The lower bar of a manipulator's parallelogram arm joins two pivot bosses, 100 mm in diameter and 114 mm long, whose level axes lie 1,950 mm apart. It is welded to both. It carries up to 16 kN of compression and, with the forearm swung aside, 665 N m of twist; both vary with each lift. A 25 mm air conduit has to run inside it, entering and leaving through the same side within 350 mm of each pivot. Fork plates cover the first 115 mm or so. Reinforcing plates, 100 x 44 mm, can be welded round the entries. The upper bar runs 145 mm above, pivot to pivot. 150 a year, painted, indoors.

Twist calls for a closed section, and the conduit needs room inside, so I take rectangular tube of S355, 80 mm wide, 60 high and 4 thick. The twist gives 665,000 / (2 x 56 x 76 x 4) = 20 MPa of shear. The compression adds 16 MPa over about 1,020 mm².

The tube is sawn, and both ends are coped to 100 mm so that they sit against the bosses all round for welding.

The entries are the weak places. A long slot would let the conduit in at a flat angle, but would open the section to the twist. I mill two round 32 mm holes in one 60 mm side, 275 mm from each pivot. They leave 14 mm of wall above and below. A 44 mm reinforcing plate just fits on the flat between the rounded corners, and its weld runs onto them. The conduit bends inside the tube's 72 mm of clear width.

The model, in OpenSCAD:

```openscad
// Lower link, drawn on its side: X runs from pivot to pivot, Y is its height, and Z runs along the pivots' level axes.

$fn = 192;

ARM_LENGTH = 1950;
TRUNK_HOLE = 32;
ARM_HIGH = 60;
ARM_WIDE = 80;
LINK_WALL = 4;
LINK_R = 7;
BOSS_D = 100;
LINK_ENTRY = 275;                   // the link shares the arm's twist, so its conduit passes round holes and no slots
LINK_ENTRIES = [LINK_ENTRY, ARM_LENGTH - LINK_ENTRY];

eps = 0.1;

module rounded_rectangle(wide, high, r) {
    offset(r = r)
        square([wide - 2 * r, high - 2 * r], center = true);
}

module hollow_section(wide, high, wall, r) {
    difference() {
        rounded_rectangle(wide, high, r);
        rounded_rectangle(wide - 2 * wall, high - 2 * wall, r - wall);
    }
}

// Tube along X between two round pieces that stand along Z, `span` apart.
module coped_tube(wide, high, wall, r, span, round_d) {
    difference() {
        rotate([90, 0, 90])
            linear_extrude(span)
                hollow_section(wide, high, wall, r);
        for (x = [0, span])
            translate([x, 0, 0])
                cylinder(d = round_d, h = high + 2 * eps, center = true);
    }
}

difference() {
    coped_tube(ARM_HIGH, ARM_WIDE, LINK_WALL, LINK_R, ARM_LENGTH, BOSS_D);
    for (x = LINK_ENTRIES)  // the conduit runs inside
        translate([x, 0, ARM_WIDE / 2 - LINK_WALL - eps])
            cylinder(d = TRUNK_HOLE, h = LINK_WALL + 2 * eps);
}
```
